Finger-tight, this screw locks the depth setting of a kiss-cut tool, whose threaded nose would otherwise creep round as the table moves. It goes radially through the wall of the nose, which is 25 mm outside and has an M4 thread from 12.5 down to 9 mm from the axis, and presses on a plain aluminium neck of 16.6 mm diameter inside. The operator works it without a tool at every change of material. The whole tool is lowered into its holder through a 40 mm bore with this screw in place, so the clamped head must stay within 20 mm of the axis. We need 300 a year.

Fingers need a head they can grip, so it is 12 mm across and 4.5 mm thick, knurled, with 1 mm chamfers. Clamped, its outer face is 8.3 + 6 + 4.5 = 18.8 mm from the axis and the edge of that face 19.5 mm, which passes the holder's bore. One turn slack, the edge reaches 20.1 mm and catches, so the screw is tightened before the tool goes in or out. The screw is turned, threaded and knurled from 303 bar in one chucking. Stainless needs no coating that the constant handling would wear off.

The shank is 6 mm long. When its tip meets the neck, 8.3 mm from the axis, the head is still 1.8 mm off the nose. So it always clamps on the tip and never on the head. A 0.5 mm chamfer keeps the tip's edge from digging into the aluminium, and a 3 mm relief under the head gives the thread a clean end.

With 0.2 N m from the fingers it presses with roughly 0.2 / (0.2 x 0.004) = 250 N, plenty against creep.

CAD program (CadQuery, mm):

```python
"""Thumbscrew."""

import cadquery as cq

LEAD_IN = 0.5
THUMB_D = 12
THUMB_T = 4.5
THUMB_L = 6

screw = (
    cq.Workplane("XZ")
    .polyline([
        (0, -THUMB_L),
        (4 / 2 - LEAD_IN, -THUMB_L),
        (4 / 2, -THUMB_L + LEAD_IN),
        (4 / 2, -1.5),
        (3 / 2, -1.5),
        (3 / 2, 0),
        (THUMB_D / 2 - 1, 0),
        (THUMB_D / 2, 1),
        (THUMB_D / 2, THUMB_T - 1),
        (THUMB_D / 2 - 1, THUMB_T),
        (0, THUMB_T),
    ])
    .close()
    .revolve(360, (0, 0, 0), (0, 1, 0))
)

result = screw
```
